- Carries the upper sprocket of a lift chain and lets a fitter tighten the chain.
- Datum: the sprocket's axis with a new chain, on the front of a 2.5 mm steel wall.
- The sprocket's stub goes back through an opening in the wall. Its press-fit end is 16 mm across.
- The wall has four fixed M6 nuts, 56 mm to each side and 20 mm above and below the datum.
- An M8 × 30 bolt hangs through an 8 mm top plate, 7.5 mm ahead of the wall. The plate's underside is 54.3 mm above the datum.
- Adjustment: 12 mm up for wear, 3 mm down for fitting.
- Load: 3,400 N downward when the lift stalls.
- 500 a year, greasy and dusty.

A plate that slides on the wall does the job: four screws clamp it, and the hanging bolt draws it up. The bolt enters the plate's top edge, so the plate is 15 mm thick, which leaves 3.5 mm of steel on each side of the M8 thread. At stall the bolt carries 3,400 / 36.6 = 93 MPa.

The top edge is 41 mm above the axis. Raised by 12 mm, it still clears the top plate by 1.3 mm. The bolt then reaches 20.7 mm into the edge, so the thread is 21 mm deep.

Four upright slots, 7 mm wide and 22 mm long, give the 15 mm of travel round M6 screws. The plate is 144 mm wide, so 12.5 mm of steel remains outside them.

The outline is laser-cut from S235. The slots are milled and the 16 mm seat is reamed, because screws slide in the one and a stub is pressed into the other. Zinc plating leaves the seat bare.

The part in build123d (millimetres):

```python
"""Tensioner. Carries the top sprocket; the draw bolt pulls it up to tension the chain.

Drawn lying flat, with the datum at the origin: y (BACK) is up the wall, and z is ahead of it.
"""

import math
from build123d import *

MAST_TOP = 2535
CHAIN_PITCH = 12.7
CHAIN_TEETH = 15
SPROCKET_Z, CHAIN_LINKS = 320, 354
TOP_SPROCKET_Z = SPROCKET_Z + (CHAIN_LINKS - CHAIN_TEETH) / 2 * CHAIN_PITCH
TENSIONER_T, TENSIONER_TOP, TENSIONER_TRAVEL, DRAW_THREAD = 15, 41, (-3, 12), 21
TENSIONER_BOLTS = [(x, TOP_SPROCKET_Z + dz) for x in (-56, 56) for dz in (-20, 20)]
BACK = (0, 1, 0)
PITCH = {3: 0.5, 4: 0.7, 5: 0.8, 6: 1, 8: 1.25, 10: 1.5, 12: 1.75, 16: 2}


def sin(degrees):
    return math.sin(math.radians(degrees))


def tan(degrees):
    return math.tan(math.radians(degrees))


def moved(spots, by):
    return [(a + by[0], b + by[1]) for a, b in spots]


def level(z):
    """Sketch plane at a height: x, y; extrudes upward."""
    return Plane.XY.offset(z)


def toward(point, way, x_dir=None):
    """A place at the point, with its z turned that way."""
    return Location(Plane(origin=point, x_dir=x_dir, z_dir=way))


def outline(points, plane=Plane.XY):
    """A face from its corners (a, b) or (a, b, radius)."""
    spots = [Vector(*p[:2]) for p in points]
    runs = []
    for k, p in enumerate(spots):
        if len(points[k]) < 3:
            runs.append([p])
            continue
        a, b = (spots[k - 1] - p).normalized(), (spots[(k + 1) % len(spots)] - p).normalized()
        half, r = a.get_angle(b) / 2, points[k][2]
        runs.append([p + a * (r / tan(half)), p + (a + b).normalized() * (r / sin(half) - r), p + b * (r / tan(half))])
    edges = []
    for run, after in zip(runs, runs[1:] + runs[:1]):
        edges += [Edge.make_three_point_arc(*run)] if len(run) > 1 else []
        edges += [Edge.make_line(run[-1], after[0])] if (run[-1] - after[0]).length > 1e-6 else []
    face = Face(Wire(edges))
    return plane * (face if face.normal_at().Z > 0 else -face)


def rectangle(a0, a1, b0, b1, r=0, plane=Plane.XY):
    return outline([(a, b, r) if r else (a, b) for a, b in ((a0, b0), (a1, b0), (a1, b1), (a0, b1))], plane)


def half_section(points):
    """Half the section of a round piece, from its corners (diameter, z) or (diameter, z, chamfer)."""
    spots, out = [Vector(p[0] / 2, p[1]) for p in points], []
    for k, p in enumerate(spots):
        ends = (spots[k - 1], spots[(k + 1) % len(spots)]) if len(points[k]) > 2 else ()
        out += [p + (q - p).normalized() * points[k][2] for q in ends] or [p]
    return outline([(p.X, p.Y) for p in out], Plane.XZ)


def drill(plane, spots, d, depth=MAST_TOP + 100):
    """Holes square to the plane, right through or to a depth."""
    with Locations(plane), Locations(*spots):
        Hole(d / 2, depth)


def tap(place, size, depth):
    """A blind tapped hole under a place, its core drilled three pitches deeper."""
    core, deep = size - PITCH[size], depth + 3 * PITCH[size]
    section = half_section([(0, 0), (size, 0), (size, -depth), (core, -depth), (core, -deep), (0, -deep - core / 2 / tan(59))])
    add(place * Solid.revolve(section, 360, Axis.Z), mode=Mode.SUBTRACT)


def block(x0, x1, y0, y1, z0, z1, r=0, mode=Mode.ADD):
    extrude(rectangle(x0, x1, y0, y1, r, level(z0)), z1 - z0, mode=mode)


with BuildPart() as part:
    block(-72, 72, -44, TENSIONER_TOP, 0, TENSIONER_T, 6)
    for x, z in moved(TENSIONER_BOLTS, (0, -TOP_SPROCKET_Z)):
        block(x - 3.5, x + 3.5, z - TENSIONER_TRAVEL[1] - 3.5, z - TENSIONER_TRAVEL[0] + 3.5, 0, TENSIONER_T, 3.5, Mode.SUBTRACT)
    drill(Plane.XY, [(0, 0)], 16)
    tap(toward((0, TENSIONER_TOP, TENSIONER_T / 2), BACK), 8, DRAW_THREAD)

result = part.part
```
